A desktop printer stands on a T-shaped frame, held 2 mm above its base plate by three sprung levelling screws. This part is the T's stem. It runs back from a cross-piece 20 mm high, and their tops are level. Distances are from the stem's front end.

- Joint to the cross-piece: an angle bracket on each side, M4 screws at 10 mm, mid-height.
- On top: M4 screws at 26 and 38 mm (a steel tie plate) and at 141 mm (a brace).
- On one side: a box 84 mm long and 19 mm wide, centred at 108 mm, with one M4 screw. Its two tongues, 5.8 mm wide and 1.5 mm high, sit 41 mm either side of the screw and must sink in.
- Levelling point at 60 mm: an M4 screw with a 7.6 mm head from above, and below it an 8 mm spring, 8.1 mm long when loaded with 163 N.
- Neighbours must be able to shift a little at assembly.
- Indoor use; 500 a year.

Neighbours on three faces want M4 screws that can shift, and the box wants a groove for its tongues. A 20 x 20 V-slot profile in aluminium 6063-T6 gives all of that without machining: its slot is 6.2 mm wide at the lips and takes the 5.8 mm tongues.

The bar is sawn to 150 mm, because the box ends at 108 + 42 = 150 mm.

Only the levelling point needs a cutter. A 4.5 mm hole runs from the top slot to the bottom slot, 60 mm from the front. The slots are too narrow for the 7.6 mm head and the 8 mm spring, so an 8.5 mm seat is sunk 6.1 mm from each side, down to the slot's floor. With the 2 mm gap under the frame, that gives the spring its 8.1 mm. Between the seats are 7.8 mm of bar, but the profile's 4.2 mm core bore runs through them. The 163 N is taken by the wall on each side of the bore, 1.8 mm thick and loaded over about 4 mm under the head: 163 / (2 x 1.8 x 4) = 11 N/mm², where 6063-T6 yields at 170 or more. The bar is anodised black.

CAD program (CadQuery, mm):

```python
"""Rear bar, drawn standing on its front end: z runs to the rear, and its top is at -y.

LEVEL_Y counts from the middle of the cross-piece, 20 mm ahead of that end.
"""

import cadquery as cq

GRID, BAR_R, CORE_D = 20, 1.5, 4.2
HALF = GRID / 2
SLOT = [(4.5, 0), (3.1, 1.4), (3.1, 1.8), (5.5, 1.8), (5.5, 3.4), (2.85, 6.1)]  # half width, depth
SLOT_FLOOR = SLOT[-1][1]
REAR_BAR_L = 150
M4_CLEAR = 4.5
LEVEL_Y = 80
LEVEL_SEAT = 8.5


def mirrored(half):
    """The whole of an outline that is symmetric about x = 0."""
    return half + [(-x, y) for x, y in reversed(half) if x]


def profile(length):
    """A length of 20 x 20."""
    bar = (
        cq.Workplane("XY")
        .rect(GRID, GRID)
        .extrude(length)
        .edges("|Z")
        .fillet(BAR_R)
        .faces(">Z")
        .workplane()
        .hole(CORE_D)
    )
    slot = (
        cq.Workplane("XY")
        .polyline([(w, HALF - d) for w, d in mirrored(SLOT)])
        .close()
        .extrude(length)
    )
    for angle in (0, 90, 180, 270):
        bar = bar.cut(slot.rotate((0, 0, 0), (0, 0, 1), angle))
    return bar


def level_hole(bar, across, along):
    """A levelling screw passes from slot to slot; its head and its spring stand on the slots' floors."""
    return (
        bar.copyWorkplane(cq.Workplane("XZ", origin=(across, -HALF, along)))
        .cboreHole(M4_CLEAR, LEVEL_SEAT, SLOT_FLOOR)
        .copyWorkplane(cq.Workplane("ZX", origin=(across, HALF, along)))
        .circle(LEVEL_SEAT / 2)
        .cutBlind(-SLOT_FLOOR)
    )


REAR_BAR_HOLES = [(0, LEVEL_Y - GRID)]

part = profile(REAR_BAR_L)
for at in REAR_BAR_HOLES:
    part = level_hole(part, *at)

result = part
```
